- Covers a radio antenna on each end of a truck's sensor head, nearly 2 m above the floor; 600 a year.
- It must let 2.4 and 5 GHz through, and survive brushing past racks.
- Datum: the head's flat steel end, with the antenna in the middle. The usable flat is about 190 x 120 mm, with rounded corners.
- The antenna is 48 mm across and 36 mm high. Its two screws are 30 mm apart, one above the other.
- Two 4.5 mm holes go through the end, 60 mm to each side of the middle. Screws can be turned only from inside the head.
- It may stand out 75 mm at most, to stay within the bumper's width.
- No screws should show outside.

Metal would shield the antenna, so the pod is ABS. It is a plain shell that a simple two-part tool can mould, with no slides. At 600 a year, that small tool pays for a clean outside without later work.

The shell is 172 x 108 mm and 52 mm deep, with 2.5 mm walls. It has 13.5 mm over the antenna's top. The sides have 2° of draft. Corners of 28 mm and a 12 mm rounded rim let racks slide off.

The screws come from inside, so two bosses stand on the inner face, 120 mm apart. They end 40 mm from the head and take bought 40 mm spacers. Full-length bosses would be long, thin and likely to leave sink marks. The short ones can leave faint marks too, as their walls are nearly as thick as the shell's; a fine texture on the tool's outer face hides them. Each boss is 10 mm across with a 5.6 mm hole for a heat-set M4 insert, as threads cut in ABS wear out. A 5 mm hole would be 0.6 mm too small for the usual M4 insert, which could split the boss. A 9 mm boss would keep only 1.7 mm of wall round the 5.6 mm hole; this one keeps 2.2 mm. The hole stops at the outer wall, so nothing shows. A 1 mm radius eases each boss's root.

The model, in CadQuery:

```python
"""Antenna pod."""

import cadquery as cq

POD = (172, 108, 52)
POD_R = 28
POD_EDGE = 12
POD_WALL = 2.5
POD_DRAFT = 2
POD_HOLES = 120
POD_SPACER = 40


def pod_body(inset):
    long, high, deep = POD
    outline = cq.Sketch().rect(long - 2 * inset, high - 2 * inset).vertices().fillet(POD_R - inset)
    return (
        cq.Workplane("XY")
        .placeSketch(outline)
        .extrude(deep - inset, taper=POD_DRAFT)
        .faces(">Z")
        .edges()
        .fillet(POD_EDGE - inset)
    )


inside = POD[2] - POD_WALL
bosses = cq.Workplane("XY", origin=(0, 0, POD_SPACER)).rarray(POD_HOLES, 1, 2, 1)
boss = cq.Solid.makeCone(5, 5.2, inside - POD_SPACER + 0.1)

pod = pod_body(0)  # the tool gives the outside a fine texture, to hide sink marks
pod = pod.cut(pod_body(POD_WALL))
pod = pod.union(bosses.eachpoint(lambda loc: boss.moved(loc), True))
pod = pod.cut(bosses.circle(5.6 / 2).extrude(inside - POD_SPACER))  # heat-set M4 inserts
pod = (
    pod.edges("%CIRCLE")
    .filter(lambda e: abs(e.Center().z - inside) < 0.01 and e.radius() < 6)
    .fillet(1)
)

result = pod
```
